In a prosthetic forearm this piece passes a servo's pull on to the index finger's tendon. It runs 24.4 mm in a dovetail rail that is 50.5 mm long and 3.5 mm deep. The rail is 10 mm wide for the first 0.8 mm above its floor, then narrows at 45° to 5.6 mm. Measured from the rail's closed front end and its floor, a fixed guide crosses above the rail from 45 mm on; rail end and guide are the two stops. The servo's 1 mm cord pulls backward 19 mm above the floor. The 0.8 mm tendon pulls forward at 12.5 mm, from a spool with a twelve-point foot 6.6 mm across, a flange 9.4 mm across and an M3 screw, which must lift out for winding. Both lines lie over the rail's middle. The pull is 71 N, and 214 N at stall. Ten are made yearly.

The two lines pull 6.5 mm apart in height, so a stalled servo tilts the slider with 214 × 6.5 = 1.4 N m. A foot 25.6 mm long takes that with at least 54 N at its ends. PA12 slides well and bears the load; it is printed from powder with the pull along the layers.

The post ends 20.4 mm behind the front face, which leaves the full stroke before it meets the guide. The foot's tail runs on below the guide, so its length costs no travel.

The post's head is 8 mm wide and forked, with a 3 mm slot. A 2 mm steel pin crosses it, and the cord is tied round steel, not nylon. The spool stands in a twelve-point socket with a threaded insert below. It locks every 30°, and a cup round its flange keeps slack turns on the drum. The tendon leaves along the rail's middle.

CAD program (build123d, mm):

```python
"""Index slider, at the front end of its run.

x runs backward, y up and z across. The rail's front end lies at x = 11.1, its floor at y = 0.5 and its middle at z = 17.1.
"""

from build123d import *

PLAY = 0.2
SLIDE = 0.3
ANCHOR_HOLE = 2.1
SERVO = dict(long=40.4, wide=20, ears=54.5, pitch=49.5, rows=(-5, 5), hole=4.4, up=10, down=26.7, axis=10.1,
             collar=13, rise=1.6, cover=10, spline=5.9, teeth=25, stub=3.8, screw=3, arms=4, reach=10, thick=2)
SERVO_Y = 0.5
SERVO_SIDE = {"index": 1, "grip": -1}
PULLEY_R = 7
GROOVE_Y = 19.5
SLIDER_Z = {name: side * SERVO["axis"] + PULLEY_R for name, side in SERVO_SIDE.items()}  # each cord runs straight onto its pulley
BAR_Z = SLIDER_Z["grip"]
BAR_ARM = 9.5
SHEAVE_R = 5.3
SHEAVE_Z = BAR_Z + BAR_ARM
TENDON_Z = {"index": SLIDER_Z["index"], "middle": SHEAVE_Z + SHEAVE_R, "ring": SHEAVE_Z - SHEAVE_R, "little": BAR_Z - 2 * BAR_ARM}
RAIL_Y = 4
FOOT = {"index": 10, "grip": 18}  # the dovetails at their widest
SLIDER_X, POST_END = (11.2, 36.8), 31.6
SLIDER_W, POST_X = {"index": 7, "grip": 10.2}, {"index": 24, "grip": 26.1}  # the post's width below its head, and its front; "grip" is another slider
HEAD_W = 8
EYE_W = 3
EYE_X = 27.2
PIVOT_X = 16
BAR_W = 12.4
BAR_Y = (RAIL_Y + 2 * SLIDE, 11.6)
CLEVIS_Y = 16.2
SPOOL_R = 3.5
SPOOL_Y = 9.4
STAR = 6.6
FLANGE_R, FLANGE_Y = 4.7, (14.2, 15)  # its flange lies in a cup, which keeps slack turns on the drum
SPOOL_AT = {"index": (SLIDER_X[0] + BAR_W / 2, TENDON_Z["index"] + SPOOL_R), "little": (PIVOT_X, TENDON_Z["little"] + SPOOL_R)}
OUTWARD = (0, 1, 0)
ADD = Mode.ADD
CUT = Mode.SUBTRACT
LOW = (Align.CENTER, Align.CENTER, Align.MIN)


def span(middle, width):
    return middle - width / 2, middle + width / 2


def block(xs, ys, zs, mode=ADD):
    with Locations(tuple((a + b) / 2 for a, b in (xs, ys, zs))):
        Box(*(abs(b - a) for a, b in (xs, ys, zs)), mode=mode)


def rod(start, end, d, mode=ADD):
    way = Vector(end) - Vector(start)
    with Locations(Plane(start, z_dir=way)):
        Cylinder(d / 2, way.length, align=LOW, mode=mode)


def hole(start, end, d):
    rod(start, end, d, CUT)


def outline(corners, plane=Plane.XY):
    """A polygon; a third number rounds that corner."""
    with BuildSketch(plane) as sketch:
        Polygon(*[c[:2] for c in corners], align=None)
        for u, v, radius in (c for c in corners if len(c) == 3):
            fillet(sketch.vertices().sort_by_distance((u, v, 0))[0], radius)
    return sketch.sketch


def prism(axis, corners, reach, mode=ADD):
    """An outline in the two other coordinates, extruded along the axis."""
    plane = {"x": Plane.YZ.offset(reach[0]), "y": Plane.XZ.offset(-reach[0]), "z": Plane.XY.offset(reach[0])}[axis]
    extrude(outline(corners, plane), reach[1] - reach[0], dir=[axis == name for name in "xyz"], mode=mode)


def facing(point, way):
    """A place whose z points that way."""
    return Plane(point, x_dir=(0, 1, 0) if way[0] else (1, 0, 0), z_dir=way).location


def dovetail(name, less=0):
    """The section (y, z) of a rail, or of the foot that runs in it; both are greased."""
    foot, land = FOOT[name] / 2 - less, SERVO_Y + 0.8 - 0.4 * less
    side = [(SERVO_Y + less, foot), (land, foot), (land + 2.2, foot - 2.2), (RAIL_Y + SLIDE, foot - 2.2)]
    return [(y, SLIDER_Z[name] + way * z) for way in (1, -1) for y, z in side[::way]]


def star(plane, more=0):
    """The twelve points of a spool's foot, or of its socket."""
    with BuildSketch(plane) as points:
        for angle in (0, 30, 60):
            Rectangle(STAR + 2 * more, STAR + 2 * more, rotation=angle)
    return points.sketch


def spool_socket(finger):
    x, z = SPOOL_AT[finger]
    rod((x, BAR_Y[0], z), (x, FLANGE_Y[1], z), BAR_W - 0.2)
    hole((x, BAR_Y[1], z), (x, FLANGE_Y[1], z), 2 * (FLANGE_R + SLIDE))
    block((x - BAR_W, x + 1), (BAR_Y[1], FLANGE_Y[1]), (z - BAR_W, z + 1), CUT)  # the tendon leaves here
    extrude(star(Plane(facing((x, SPOOL_Y, z), OUTWARD)), PLAY), BAR_Y[1] - SPOOL_Y, mode=CUT)
    hole((x, SPOOL_Y, z), (x, RAIL_Y + SLIDE, z), 4)  # M3 heat-set insert


def slider_body(name):
    """The foot, whose tail passes under the cord guide, and the post that the pulley's cord is tied to."""
    z, half, top = SLIDER_Z[name], SLIDER_W[name] / 2, GROOVE_Y + 3
    prism("x", dovetail(name, SLIDE), SLIDER_X)
    block((POST_END, SLIDER_X[1]), (RAIL_Y - SLIDE, top), span(z, FOOT[name]), CUT)
    for way in (-1, 1):  # leads the foot into its rail
        edge = z + way * FOOT[name] / 2
        prism("y", [(SLIDER_X[0], edge), (SLIDER_X[0] + 2, edge), (SLIDER_X[0], edge - way)], (SERVO_Y, RAIL_Y), CUT)
    side = [(RAIL_Y + SLIDE, half), (CLEVIS_Y, half), (CLEVIS_Y + 0.7, HEAD_W / 2), (top, HEAD_W / 2, 1)]
    prism("x", [(y, z + way * out, *r) for way in (1, -1) for y, out, *r in side[::way]], (POST_X[name], POST_END))


def cord_fork(name):
    z = SLIDER_Z[name]
    block((POST_X["index"], POST_END), (GROOVE_Y - 2.5, 30), span(z, EYE_W), CUT)
    hole((EYE_X, GROOVE_Y, z - HEAD_W), (EYE_X, GROOVE_Y, z + HEAD_W), ANCHOR_HOLE)


z, (x, boss) = SLIDER_Z["index"], SPOOL_AT["index"]
with BuildPart() as slider:
    slider_body("index")
    block((SLIDER_X[0], POST_END), (RAIL_Y + SLIDE, FLANGE_Y[1]), span(z, SLIDER_W["index"]))
    rod((x, RAIL_Y + SLIDE, boss), (x, BAR_Y[1], boss), BAR_W - 0.2)
    spool_socket("index")
    cord_fork("index")

result = slider.part
```
